The wheel at the end of a robot's swing arm needs an axle that is driven by a gear inside the arm.

Positions are in mm outward from the arm's inner face.
- Ball bearings with 4 mm bores: −0.5 to 1.5, and 7.2 to 11.2.
- Drive gear: 1.8 to 7.2, with a 4 mm D-shaped bore, flat 1.52 from the axis. It goes on from the outside and needs a stop on its inner side. There its bore opens in a cone, 4.6 mm wide at 1.8 and 3 mm at 2.6. The arm's wall lies 0.3 mm further in, at 1.5.
- Loose collar and spacer: 11.2 to 17.8.
- Wheel, close to the axle: 17.8 to 37.7. Its hub has an M3 set screw at 27.75.
- The arm's boss ends at −1.3. Nothing may stand out of the boss or the wheel.
- Load: 10.4 N on the wheel's outer row, at 34.0. Torque 0.11 N m at 100 rpm.
- Dry rooms. Four a robot, 40 a year.

The bearings set the diameter: 3.98 mm, a sliding fit in their 4 mm bores. The axle is 38 mm long, from −1.0 to 37.0, so both ends lie inside the boss and the wheel.

One flat, 1.5 mm from the axis, runs from 1.8 mm to the outer end. It takes the gear's drive and gives the wheel's set screw a seat. Where it stops, the full round forms a shoulder for the gear. As drawn, it doesn't hold the gear: its rim, 1.99 mm from the axis, stands free in the cone of the bore and would meet it only after 0.31 mm, so the gear can slide 0.3 mm inward and rub on the arm's wall. Before the axle is made, the start of the flat must move from 1.8 to 2.1 mm.

The highest bending is at the outer bearing: 10.4 N × 24.8 mm = 258 N mm. The flatted section has a modulus of about 5.1 mm³, so the stress is 50 MPa. Stainless 303 yields at about 240 MPa, turns easily and needs no plating, which would upset the bearing fit.

The bar is turned and ground, and the flat is milled. Both ends have 0.3 mm chamfers for entering the bearings.

CAD program (FreeCAD, mm):

```python
"""Tip axle.

z runs outward from the axle's inner end, which lies at -1.0 from the arm's inner face.
ARM_X and AXLE_X1 are measured from the robot's middle.
"""

import FreeCAD as App
import Part
from FreeCAD import Vector

ARM_X = 44.5  # inner face of a front arm
ARM_WALL = 1.5
ARM_GEAR_Z = 1.8
TIP_BEARING_W = 2
TIP_BEARING_Z = ARM_WALL - TIP_BEARING_W
AXLE_D, AXLE_FLAT, AXLE_PLAY = 4, 1.5, 0.02  # flat: from the axis
AXLE_X1 = 81.5

TIP_AXLE_X = ARM_X + TIP_BEARING_Z - 0.5
TIP_AXLE_L = AXLE_X1 - TIP_AXLE_X
TIP_AXLE_FLATS = [(ARM_X + ARM_GEAR_Z - TIP_AXLE_X, TIP_AXLE_L)]
SHAFT_CHAMFER = 0.3
d = AXLE_D - AXLE_PLAY
length = TIP_AXLE_L
flat = AXLE_FLAT
flats = TIP_AXLE_FLATS

bar = Part.makeCylinder(d / 2, length)
rims = [e for e in bar.Edges if isinstance(e.Curve, Part.Circle)]
bar = bar.makeChamfer(SHAFT_CHAMFER, rims)
for z0, z1 in flats:
    bar = bar.cut(Part.makeBox(d - flat, 2 * d, z1 - z0, Vector(flat, -d, z0)))

result = bar
Part.show(result)
```
